We want a cover that carries a servo and closes its window in a drone's wing or tail. Origin: servo shaft axis at the middle of the arm; y along the shaft toward the servo's body, x across it, z into the panel.

- Servo body: x -10 to 30, y 4 to 42, z ±10. Its ears reach x -17 and 37 and rest on the mount at y 16.5. They take four 2.9 mm tapping screws at x -14 and 34, z ±5.
- The arm, 3 mm thick and 7 wide, points outward and swings 25 degrees each way.
- Window recess: 62.8 x 74.8 mm, centred at x 10, y 19, corners R5.4. Its seat is at z -11.6, round an opening of 57 x 52 mm, corners R3, on the same centre, the outer skin at z -13.2.
- 2.2 mm tapping screws hold the cover at x -13 and 33, y -12 and 50.
- The rod pulls with 104 N along x, at y -6.5, z -24.

12 a year.

Making cover and servo mount one part lets the servo come out with four screws once its rod is off. It is printed in PA12 powder, since the posts stand up from a thin plate.

The plate is 62 x 74 mm, and 1.6 mm thick where it lies on the seat, which fills the recess flush with 0.4 mm free all round. A slot of 24 x 5 mm passes the arm. At 25 degrees the arm's edge reaches about 10 mm from the middle at the plate, so 2 mm remain.

Two posts behind the servo's ears, each 6.7 x 10 mm and 19 mm tall, take the screws in 2.3 mm pilot holes 10 mm deep. They stand 0.3 mm clear of the servo's body.

At stall each post takes half the rod's 104 N, 10.3 mm above the plate: 52 × 10.3 / (10 × 6.7² / 6) = 7 MPa at its foot. The servo's torque and the rod's offset along the shaft about double that, which nylon still bears.

The posts also bend a strip of the plate about 30 mm wide. At 1.6 mm it would not bear that: 52 × 11.6 / (30 × 1.6² / 6) = 47 MPa, and about 94 MPa with the other loads, where printed PA12 breaks at about 48. So the plate is thickened toward the servo to 2.9 mm, over 56 x 51 mm, corners R3, inside the seat's opening. There it sees 52 × 10.3 / (30 × 2.9² / 6) = 12.7 MPa, and about 25 MPa with the other loads. This leaves 0.3 mm under the servo's body.

The part in build123d (millimetres):

```python
"""Servo tray B."""

from build123d import *

HIGH = (Align.CENTER, Align.CENTER, Align.MAX)
SIDES = (-1, 1)  # left, right
ARM_T = 3
SERVO = (40, 20, 38)
SERVO_AXIS = 10
SERVO_FLANGE, SERVO_FLANGE_Z, SERVO_HOLES = (54, 2.5), -16.5, (48, 10)
SERVO_TRAY, SERVO_TRAY_AT, SERVO_TRAY_Z = (62, 74, 1.6), (10, -19), -13.2
SERVO_TRAY_SCREWS, SERVO_PILOT = (46, 62), 2.3
TRAY_PAD = (56, 51, 1.3)  # thickens the plate under the posts, inside the seat's opening


def corners(length, width):
    return [(a * length / 2, b * width / 2) for a in SIDES for b in SIDES]


SERVO_MID = SERVO[0] / 2 - SERVO_AXIS
SERVO_SCREWS = [(SERVO_MID + x, y) for x, y in corners(*SERVO_HOLES)]
TRAY_SCREWS = [(SERVO_TRAY_AT[0] + x, SERVO_TRAY_AT[1] + y) for x, y in corners(*SERVO_TRAY_SCREWS)]
TRAY_FLOOR = SERVO_TRAY_Z + SERVO_TRAY[2]
hand = -1

post = (SERVO_FLANGE[0] - SERVO[0]) / 2 - 0.3
with BuildPart() as tray:
    with BuildSketch(Plane.XY.offset(SERVO_TRAY_Z)):
        with Locations(SERVO_TRAY_AT):
            RectangleRounded(*SERVO_TRAY[:2], 5)
        with Locations(*TRAY_SCREWS):
            Circle(1.25, mode=Mode.SUBTRACT)
        RectangleRounded(24, ARM_T + 2, 2, mode=Mode.SUBTRACT)
    extrude(amount=SERVO_TRAY[2])
    with BuildSketch(Plane.XY.offset(TRAY_FLOOR)):
        with Locations(SERVO_TRAY_AT):
            RectangleRounded(*TRAY_PAD[:2], 3)
        RectangleRounded(24, ARM_T + 2, 2, mode=Mode.SUBTRACT)
    extrude(amount=TRAY_PAD[2])
    with Locations(*[(SERVO_MID + s * (SERVO_FLANGE[0] - post) / 2, SERVO_FLANGE_Z, TRAY_FLOOR) for s in SIDES]):
        Box(post, 10, SERVO_HOLES[1] / 2 + 3.5 - TRAY_FLOOR, align=(Align.CENTER, Align.MAX, Align.MIN))
    with Locations(*[Location((x, SERVO_FLANGE_Z, z), (-90, 0, 0)) for x, z in SERVO_SCREWS]):
        Cylinder(SERVO_PILOT / 2, 10, align=HIGH, mode=Mode.SUBTRACT)
    if hand < 0:
        mirror(about=Plane.XZ, mode=Mode.REPLACE)

result = tray.part
```
